- Lights up a robot's corner as an even C, hiding the separate LEDs behind it. 6000 a year.
- Datum: body's upright axis; t runs along the tangent at the −45° corner, positive toward the flank; z from the floor.
- Body surface: radius 532 at z 148, leaning in 1°, chamfered above z 208 to radius 503 at z 225. From about t 50 it turns onto the flat flank, which stands at 45° to t, 410 from the body's lengthwise middle plane at z 148, and leans in 1° too; the edge between them is rounded to 12.
- Recess in the cover: 1.5 deep with a 3 mm ledge all round. C outline from t −137 to 80, z 80 to 215, open toward −t; arms z 80 to 98 and 201 to 215 at the tips, 104 and 195 at the throat, which is at t 20 below and t 23 above. The upper tip slants back to t −129 at z 215.
- Circuit board: front face flat, 498 from the axis, held at (t, z) = (35, 148), (−106, 89), (−106, 207) through 3.2 mm holes.
- Knocks from carts and hands; indoor use.

A corner light gets hit, so the lens is polycarbonate; the opal grade spreads the LEDs' dots into one surface. Moulding gives the curved C in one piece; the posts for its board are bonded on.

The lens follows the body's surface and stands 1 mm proud. It goes 1.4 mm into the 1.5 mm recess, which leaves 0.1 mm for adhesive and makes it 2.4 mm thick. Its edges narrow toward the outside by 0.5 mm over 50, so that it leaves the mould, and stay at least 0.16 mm clear of the recess.

The board is flat and the lens is curved, so three posts of different lengths reach back to one plane at 498 mm. Pilot holes of 2.4 mm, 9 mm deep, take 2.9 mm tapping screws, so the board needs no bracket of its own. The posts aren't moulded on the lens: solid beyond the pilots and with the draft they need, they would put up to 6.4 mm of plastic behind a 2.4 mm wall, which would sink and show as spots in the lit C. Boring them right through wouldn't cure it: round a 2.4 mm hole a 5.8 mm boss still has 1.7 mm walls, and behind a 2.4 mm lens only about 1.4 mm stays unseen.

So the lens is smooth inside, and the posts are a piece of their own, asked of the circuit board's designer: polycarbonate, 5.8 mm across, with feet cut to the lens's inner face. Along their axes they are about 31 mm long at (35, 148), 23 mm at (−106, 89) and 21 mm at (−106, 207). The screws cut their threads in them first, so that the bond is spared that torque; then the posts are bonded to the lens in a jig that holds their tips at 498 mm. A lens built this way must still be lit, to see that the feet don't show either.

CAD program (build123d, mm):

```python
"""Right lens."""

import functools
import math
from build123d import *

BASE_Z = 28
BASE_T = 6
FLOOR = BASE_Z + BASE_T
BODY_R, BODY_Y, DRAFT = 534, 412, 1
LEAN = math.tan(math.radians(DRAFT))
CREASE_Z = 208
SHOULDER_R = 503
SHOULDER_Z = 225
CROWN_R = 397.5
CROWN_Z = 262
EDGE_R = 12
LIGHT_AT, LIGHT_BACK, LIGHT_THROAT, LIGHT_TIP = 45, 80, 23, -137
LIGHT_LOW, LIGHT_HIGH, LOW_ARM, HIGH_ARM = 80, 215, (98, 104), (201, 195)
LENS_PROUD = 1
LENS_FROM = 490
REBATE = 1.5


def polar(r, angle):
    return r * math.cos(math.radians(angle)), r * math.sin(math.radians(angle))


def radial(angle, u=0, z=0):
    """An upright plane that faces outward at that angle, u from the centre: its x runs anticlockwise, its y up."""
    return Plane((*polar(u, angle), z), x_dir=(*polar(1, angle + 90), 0), z_dir=(*polar(1, angle), 0))


def leaned(size, z):
    """The body's radius or half width at height z."""
    return size - (z - FLOOR) * LEAN


def turned(profile):
    """A solid of revolution about z, from (radius, z) corners."""
    with BuildPart() as solid:
        with BuildSketch(Plane.XZ):
            with BuildLine():
                Polyline(*profile, close=True)
            make_face()
        revolve(axis=Axis.Z)
    return solid.part


def outline(corners):
    """A sketch from corners (x, y) or (x, y, radius)."""
    with BuildSketch() as sketch:
        with BuildLine():
            Polyline(*[c[:2] for c in corners], close=True)
        make_face()
        for x, y, r in [c for c in corners if len(c) > 2]:
            fillet(sketch.vertices().sort_by_distance((x, y, 0))[0], r)
    return sketch.sketch


def prism(sketch, z0, z1, plane=Plane.XY):
    with BuildPart() as solid:
        with BuildSketch(plane.offset(z0)):
            add(sketch)
        extrude(amount=z1 - z0)
    return solid.part


@functools.cache
def skin(inset=0):
    """The outer body, or what lies that far inside it: a drum with a chamfer and a cone, cut by two rounded flats."""
    line = [Vector(leaned(BODY_R, 0), 0), Vector(leaned(BODY_R, CREASE_Z), CREASE_Z), Vector(SHOULDER_R, SHOULDER_Z), Vector(CROWN_R, CROWN_Z)]
    line[3] += (line[3] - line[2]) / 4
    line.append(Vector(0, line[3].Y))
    normals = [Vector(a.Y - b.Y, b.X - a.X).normalized() for a, b in zip(line, line[1:])]
    corners = [p + (m + n) * (inset / (1 + m.dot(n))) for p, m, n in zip(line[1:], normals, normals[1:])]
    low, high = leaned(BODY_Y, 0) - inset, leaned(BODY_Y, 300) - inset
    with BuildPart() as body:
        add(turned([(0, 0), (line[0].X - inset, 0), *[(p.X, p.Y) for p in corners], (0, corners[-1].Y)]), rotation=(0, 0, 180))
        add(prism(outline([(-low, -1), (low, -1), (high, 300), (-high, 300)]), -600, 600, Plane.YZ), mode=Mode.INTERSECT)
        flats = [f for f in body.faces().filter_by(GeomType.PLANE) if abs(f.center().Y) > 400]
        fillet([e for f in flats for e in f.edges() if e.center().Z > 1], EDGE_R - inset)
    return body.part


def light_outline(side, inset):
    """The C of a corner light. side: 1 at +y, -1 at -y."""
    tip, back, throat = LIGHT_TIP + inset, LIGHT_BACK - inset, LIGHT_THROAT + inset
    low, high, r = LIGHT_LOW + inset, LIGHT_HIGH - inset, 5 - inset
    corners = [(tip, low, r), (back, low, 20 - inset), (back, high, 20 - inset), (tip + 8, high, r), (tip, HIGH_ARM[0] + inset, r),
               (throat, HIGH_ARM[1] + inset, 9 + inset), (throat - 3, LOW_ARM[1] - inset, 9 + inset), (tip, LOW_ARM[0] - inset, r)]
    return outline([(side * t, z, r) for t, z, r in corners][::side])


def lens_prism(side):
    with BuildPart() as solid:
        for u, inset in ((LENS_FROM, 0.1), (LENS_FROM + 50, 0.6)):
            with BuildSketch(radial(side * LIGHT_AT, u)):
                add(light_outline(side, inset))
        loft(ruled=True)
    return solid.part


@functools.cache
def make_left_lens():
    """Smooth inside: the board's posts are bonded on, as moulded bosses would sink and show."""
    with BuildPart() as lens:
        add(lens_prism(1))
        add(skin(-LENS_PROUD), mode=Mode.INTERSECT)
        add(skin(REBATE - 0.1), mode=Mode.SUBTRACT)
    return lens.part


with BuildPart() as lens:
    add(make_left_lens())
    mirror(about=Plane.XZ, mode=Mode.REPLACE)

result = lens.part
```
